To zero a robot's forearm axis, a gauge cartridge on the turning wrist feels for a notch in the fixed reducer case. This part holds the cartridge. Measure from the turning axis and from the wrist's rear face, forward positive. The wrist offers a flat boss, 34 mm across, 112 mm from the axis and 20 mm forward, with two M5 threads 18 mm apart across the axis. The notch is at −18 mm, in a surface of 98 mm radius. The cartridge screws in by an M12 thread 12 mm long; its tip is 22 mm below its seat and must stay 2 mm off the case. Screw heads on the case pass at −37 mm, out to 114.5 mm radius. There is no load beyond the sprung pin. 150 a year.

The cartridge's seat must be 98 + 2 + 22 = 122 mm from the axis, and the boss ends at 112. A flat tab 10 mm thick bridges exactly that, with no step or spacer. Its 10 mm also suit the cartridge's 12 mm thread, so the M12 hole is tapped straight through.

The tab reaches 38 mm back from its screws to the notch. Its end is rounded to 14 mm radius, which leaves 8 mm of metal round the thread. It then ends at −32 mm, 5 mm short of the screw heads that pass behind it. They reach higher than its underside, so a longer tab would hit them.

At the boss, two 9 mm radii surround the 5.5 mm screw holes, and straight flanks join them to the round end. Two screws, once tight, keep the tab from turning off the notch. Before that, the play in their holes lets it sit up to 1.1 mm to either side there, which is 0.6° of the axis. So the axis's true zero is measured after the tab is fitted and stored as an offset, and measured again whenever the tab has been loosened. It is laser-cut from S235 plate, with its holes made in a jig.

The model, in FreeCAD:

```python
"""Gauge holder. The origin is midway between the screws on the boss's face, 20 mm ahead of the wrist's rear face and 112 mm from the turning axis; X points forward, Z away from the axis."""

import math
import FreeCAD as App
import Part
from FreeCAD import Vector

CLEARANCE = {5: 5.5}


def polar(r, angle):
    return r * math.cos(math.radians(angle)), r * math.sin(math.radians(angle))


def belt(*circles):
    """The face inside a belt laid counter-clockwise round circles (x, y, r)."""
    normals = []
    for (x0, y0, r0), (x1, y1, r1) in zip(circles, circles[1:] + circles[:1]):
        normals.append(math.degrees(math.atan2(y1 - y0, x1 - x0) - math.acos((r0 - r1) / math.hypot(x1 - x0, y1 - y0))))
    on = lambda c, angle: Vector(c[0], c[1], 0) + Vector(*polar(c[2], angle), 0)
    edges = []
    for k, c in enumerate(circles):
        first, last = normals[k - 1], normals[k]
        edges.append(Part.Arc(on(c, first), on(c, first + (last - first) % 360 / 2), on(c, last)).toShape())
        edges.append(Part.LineSegment(on(c, last), on(circles[(k + 1) % len(circles)], last)).toShape())
    return Part.Face(Part.Wire(edges))


CARTRIDGE_THREAD = 12
A4_PROBE_BACK = 18
HOLDER_T = 10
HOLDER_SCREW = 5  # Grade 8.8, set with thread lock
HOLDER_SCREWS = [Vector(0, y, 0) for y in (-9, 9)]
A4_CARTRIDGE = Vector(-20 - A4_PROBE_BACK, 0, 0)

sketch = belt((A4_CARTRIDGE.x, 0, 14), (0, -9, 9), (0, 9, 9))
piece = sketch.extrude(Vector(0, 0, HOLDER_T))

cuts = [Part.makeCylinder(CLEARANCE[HOLDER_SCREW] / 2, HOLDER_T, p) for p in HOLDER_SCREWS]
cuts.append(Part.makeCylinder(CARTRIDGE_THREAD / 2, HOLDER_T, A4_CARTRIDGE))

result = piece.cut(cuts)
Part.show(result)
```
